Patients lie for hours on a hard, flat X-ray tabletop while they are imaged from below. They need a pad.

The tabletop, with distances from its foot end:
- 600 mm wide up to 1,920 mm.
- 460 mm wide from 1,975 to 2,885 mm.
- 260 mm wide from 3,045 mm to the head end at 3,330 mm.

The pad must:
- carry a patient of 204 kg;
- show no seam, edge or fastener in the X-ray image;
- not overhang the straight sides, where drapes and arm boards are fitted;
- have no hard rim under arms or neck;
- be wiped with disinfectant between patients, and lift off for cleaning.

200 are needed each year.

A seamless pad that can be wiped is best moulded in one piece of foam, with a closed skin. A cut and sewn pad would show its seams in the image and hold dirt.

It is 50 mm thick within its rounded edge, so it adds an even shade to the image. The outline follows the tabletop, 6 to 12 mm inside its straight sides, and ends 13 mm short at the foot and 7 mm at the head. The waist is rounded with 300 mm radii, because the patient's legs lie there, some 1,300 to 1,550 mm from the head end.

The sides lean in by 6°, which frees the pad from its mould. The upper edge has a 32 mm radius, so no rim presses on arm or neck. The underside is flat and plain: the pad just lies on the top.

The model, in CadQuery:

```python
"""Mattress. Its underside lies on z = 0; x runs toward the head, from 0 at 1,085 mm from the tabletop's foot end."""

import math
import cadquery as cq

MATTRESS_HALF = [(-1072, 288, 60), (745, 288, 300), (905, 224, 300), (1795, 224, 150), (1955, 124, 150), (2238, 124, 90)]
MATTRESS_T = 50
Z = cq.Vector(0, 0, 1)


def tan(degrees):
    return math.tan(math.radians(degrees))


def both_sides(half):
    return [(u, -v, r) for u, v, r in half] + half[::-1]


def rounding(a, corner, b, r):
    """Start, middle and end of the arc that rounds a corner between directions a and b."""
    turn = math.acos(max(-1, min(1, a.dot(b))))
    leg = r * math.tan(turn / 2)
    return [corner - a * leg, corner + (b - a).normalized() * (r / math.cos(turn / 2) - r), corner + b * leg]


def outline(corners, height=0, inset=0):
    """A wire at height through counterclockwise corners (u, v, radius), drawn in all round by inset."""
    points, n = [cq.Vector(u, v, 0) for u, v, r in corners], len(corners)
    spans = []
    for k, c in enumerate(corners):
        a, b = (points[k] - points[k - 1]).normalized(), (points[(k + 1) % n] - points[k]).normalized()
        p = points[k] + Z.cross(a + b) * (inset / (1 + a.dot(b)))
        spans.append(rounding(a, p, b, c[2] - math.copysign(inset, a.cross(b).z)))

    path = cq.Workplane("XY", origin=(0, 0, height)).moveTo(spans[0][0].x, spans[0][0].y)
    for (_, middle, end), following in zip(spans, spans[1:] + spans[:1]):
        path = path.threePointArc((middle.x, middle.y), (end.x, end.y)).lineTo(following[0].x, following[0].y)
    return path.wire().val()


def pan(corners, depth, draft, edge):
    """A drafted body that stands on z = 0, its far edge rounded."""
    body = cq.Solid.makeLoft([outline(corners, h, h * tan(draft)) for h in (0, depth)], True)
    return cq.Workplane(obj=body).faces(">Z").edges().fillet(edge)


result = pan(both_sides(MATTRESS_HALF), MATTRESS_T, 6, 32)
```
